The carriage straddles a slider's 60 mm square rail and carries 25 kg, level or upright. Origin: screw axis, mid-carriage; x across, z up.

- Acetal guide bars, 10.9 mm wide: four on top at x = ±14.5, backs at z = 34.5; two at the sides at z = 14.8, backs at x = ±33.3. Each side bar has a 4 mm backing strip and needs adjustable pressure.
- Nut bracket and spacer: 38 × 47 mm, top at z = 40, M5 threads at (±13.5, ±17), 4 mm dowels at (±13.5, 0) up to z = 44. Sideways setting ±0.5 mm; thrust 1,400 N.
- A 14 mm strip passes beneath, up to z = 34.2.
- Strip guides fill 14.8 × 11.9 mm at each end, up to z = 40.
- Loads bolt to M6 nuts for 8 mm T-slots, 74 mm apart.
- End covers: M6 at x = ±24, z = 37.5; one M3 at x = 40, z = 16.5, seen from each end.
- Half length at most 75.6 mm.
- 40 a year.

Nearly every demand runs along the rail, so the body is a 6063 extrusion, 100 mm wide and 148 long. T-slots, strip channel and rough guide seats come with the section. The seats are then milled to 11 mm, since they place the guide bars.

The legs reach down to z = 2, past the side bars. Behind each backing strip 12.3 mm of wall holds two M5 set screws, 98 mm apart, which set the pressure.

The bracket's pocket is 41 × 55 mm under a 6 mm roof. Its screw holes are 6 mm, which gives the ±0.5 mm. The dowels enter slots that run across: free sideways, but only 0.03 mm wider than the dowel along the travel. A dowel meets its slot's flat side only along a line, 3.3 mm long between the chamfers. At 700 N each that is 212 N/mm and, by Hertz, 1,400 MPa at its peak: the aluminium, which yields near 200 MPa, would take a dent about 0.01 mm deep. So the screws' grip must carry the thrust, with the dowels as a backstop. Four M5 screws at 4 Nm clamp with about 4 kN each, and at a friction of 0.15 they hold 2,400 N against the 1,400 N.

Pockets 12 mm long at both ends take the strip guides. The M6 end threads are 14 mm deep.

CAD program (CadQuery, mm):

```python
"""Carriage."""

import math
import cadquery as cq

PITCH = {3: 0.5, 4: 0.7, 5: 0.8, 6: 1.0}
GROOVE_AT = 14.5
YOKE_TOP = 39
SADDLE_W = 15
YOKE_AT = 13.5
YOKE_SCREWS_AT = 17
DOWEL_D = 4
SHIM_T, NUT_FLOAT = 1, 0.5  # the nut is brought into line with the screw: in height by a peeled shim, and by NUT_FLOAT to each side
YOKE_HOLE, YOKE_RECESS, DOWEL_SLOT, DOWEL_LEAD_IN = 5 + 2 * NUT_FLOAT, (11, 3), DOWEL_D + 0.03, 0.3
YOKE_SCREWS = [(sx * YOKE_AT, sy * YOKE_SCREWS_AT) for sx in (-1, 1) for sy in (-1, 1)]
DOWELS = [(-YOKE_AT, 0), (YOKE_AT, 0)]
CARRIAGE_W, CARRIAGE_L, CARRIAGE_TOP, LEG_END, CARRIAGE_IN, CARRIAGE_EDGE = 100, 148, 46, 2, 31, 3
TEE_AT, TEE_W, TEE_ROOM, TEE_LIP, TEE_DEPTH = 37, 8, 13, 2.5, 7
FLANK_LINE = 0.3  # the centre line that the profile has for its gib screws
CHANNEL_TOP, POCKET_TOP, YOKE_POCKET, POCKET_R = 37, YOKE_TOP + SHIM_T, (41, 55), 4.5
SEAT_W = 11
SLIDE_W = 10.9
SLIDE_BACK = 34.5
SIDE_RISE = 0.3  # a side slide bears only on its groove's upper flank, so that its gib draws the top slides down into theirs
SIDE_Z = GROOVE_AT + SIDE_RISE
SIDE_SEAT_Z = SIDE_Z + (SEAT_W - SLIDE_W) / 2
GIB_SEAT = 37.7
GIB_SCREWS_AT = 49
DEFLECTOR_L = 12
END_SCREW = (24, 37.5)
TAB_SCREW = (40, 16.5)


def fillet_points(before, corner, after, radius):
    """Start, middle and end of the arc that rounds a corner."""
    u, v = (before - corner).normalized(), (after - corner).normalized()
    half = math.acos(max(-1, min(1, u.dot(v)))) / 2
    run = radius / math.tan(half)
    return corner + u * run, corner + (u + v).normalized() * (radius / math.sin(half) - radius), corner + v * run


def outline(corners):
    """A closed outline across the rail from corners (u, v) or (u, v, radius): u is x, v is z."""
    spots = [cq.Vector(c[0], c[1]) for c in corners]
    arcs = [fillet_points(spots[k - 1], p, spots[(k + 1) % len(spots)], c[2]) if len(c) > 2 else (p,) for k, (p, c) in enumerate(zip(spots, corners))]
    path = cq.Workplane("XZ").moveTo(arcs[-1][-1].x, arcs[-1][-1].y)
    for start, *rest in arcs:
        path = path.lineTo(start.x, start.y)
        if rest:
            path = path.threePointArc(*[(p.x, p.y) for p in rest])
    return path.close()


def both_sides(half):
    return [*half, *[(-c[0], *c[1:]) for c in reversed(half)]]


def drill_depth(size, thread):
    return thread + 2 * PITCH[size]


def tapped(places, size, thread):
    return places.cboreHole(size - PITCH[size], size, thread, drill_depth(size, thread))


def carriage_outside(inside, corner, flank=()):
    """Right half of the carriage's outline, from its leg's foot over the T-slot."""
    side, lip, floor = CARRIAGE_W / 2, CARRIAGE_TOP - TEE_LIP, CARRIAGE_TOP - TEE_DEPTH
    tee = [(TEE_W / 2, CARRIAGE_TOP, 0.5), (TEE_W / 2, lip, 0.5), (TEE_ROOM / 2, lip, corner), (TEE_ROOM / 2, floor, corner)]
    return [(inside, LEG_END, 1), (side, LEG_END, CARRIAGE_EDGE), *flank, (side, CARRIAGE_TOP, CARRIAGE_EDGE), *[(TEE_AT + u, *rest) for u, *rest in both_sides(tee)]]


def carriage_section():
    half, side = SEAT_W / 2, CARRIAGE_W / 2
    near, far, low, high = GROOVE_AT - half, GROOVE_AT + half, SIDE_SEAT_Z - half, SIDE_SEAT_Z + half
    inside = [(SADDLE_W / 2, CHANNEL_TOP, 0.5), (SADDLE_W / 2, CARRIAGE_IN, 0.4), (near, CARRIAGE_IN, 0.4), (near, SLIDE_BACK), (far, SLIDE_BACK), (far, CARRIAGE_IN, 0.4), (CARRIAGE_IN, CARRIAGE_IN, 1),
              (CARRIAGE_IN, high, 0.4), (GIB_SEAT, high), (GIB_SEAT, low), (CARRIAGE_IN, low, 0.4)]
    line = [(side, GROOVE_AT - FLANK_LINE), (side - FLANK_LINE, GROOVE_AT), (side, GROOVE_AT + FLANK_LINE)]
    return outline(both_sides(inside + carriage_outside(CARRIAGE_IN, 0.4, line)))


END_THREAD = 14
TAB_THREAD = 9

carriage = carriage_section().extrude(CARRIAGE_L / 2, both=True)

# pockets for the nut carrier and the deflectors
pocket_floor = cq.Workplane("XY", origin=(0, 0, CARRIAGE_IN))
yoke_pocket = pocket_floor.rect(*YOKE_POCKET).extrude(POCKET_TOP - CARRIAGE_IN).edges("|Z").fillet(POCKET_R)
carriage = carriage.cut(yoke_pocket)
for side in (-1, 1):
    deflector_pocket = (
        pocket_floor.center(0, side * CARRIAGE_L / 2)
        .rect(SADDLE_W, 2 * DEFLECTOR_L)
        .extrude(POCKET_TOP - CARRIAGE_IN)
        .edges("|Z")
        .fillet(POCKET_R)
    )
    carriage = carriage.cut(deflector_pocket)

top = cq.Workplane("XY", origin=(0, 0, CARRIAGE_TOP))
carriage = carriage.copyWorkplane(top).pushPoints(YOKE_SCREWS).cboreHole(YOKE_HOLE, *YOKE_RECESS, CARRIAGE_TOP - POCKET_TOP)

# the dowels back up the screws' grip, in slots that run across
pocket_top = cq.Workplane("XY", origin=(0, 0, POCKET_TOP))
lead_in_w = DOWEL_SLOT + 2 * DOWEL_LEAD_IN
dowel_slots = pocket_top.pushPoints(DOWELS).slot2D(2 * NUT_FLOAT + DOWEL_SLOT, DOWEL_SLOT).extrude(CARRIAGE_TOP - POCKET_TOP)
lead_ins = pocket_top.pushPoints(DOWELS).slot2D(2 * NUT_FLOAT + lead_in_w, lead_in_w).extrude(DOWEL_LEAD_IN, taper=45)
carriage = carriage.cut(dowel_slots).cut(lead_ins)

for side in (-1, 1):
    end = cq.Workplane(cq.Plane(origin=(0, side * CARRIAGE_L / 2, 0), xDir=(-side, 0, 0), normal=(0, side, 0)))
    flank = cq.Workplane(cq.Plane(origin=(side * CARRIAGE_W / 2, 0, 0), xDir=(0, side, 0), normal=(side, 0, 0)))
    carriage = tapped(carriage.copyWorkplane(end).pushPoints(both_sides([END_SCREW])), 6, END_THREAD)
    carriage = tapped(carriage.copyWorkplane(end).pushPoints([TAB_SCREW]), 3, TAB_THREAD)
    carriage = (
        carriage.copyWorkplane(flank)
        .pushPoints([(y, GROOVE_AT) for y in (-GIB_SCREWS_AT, GIB_SCREWS_AT)])
        .hole(5, CARRIAGE_W / 2 - GIB_SEAT)
    )

result = carriage
```
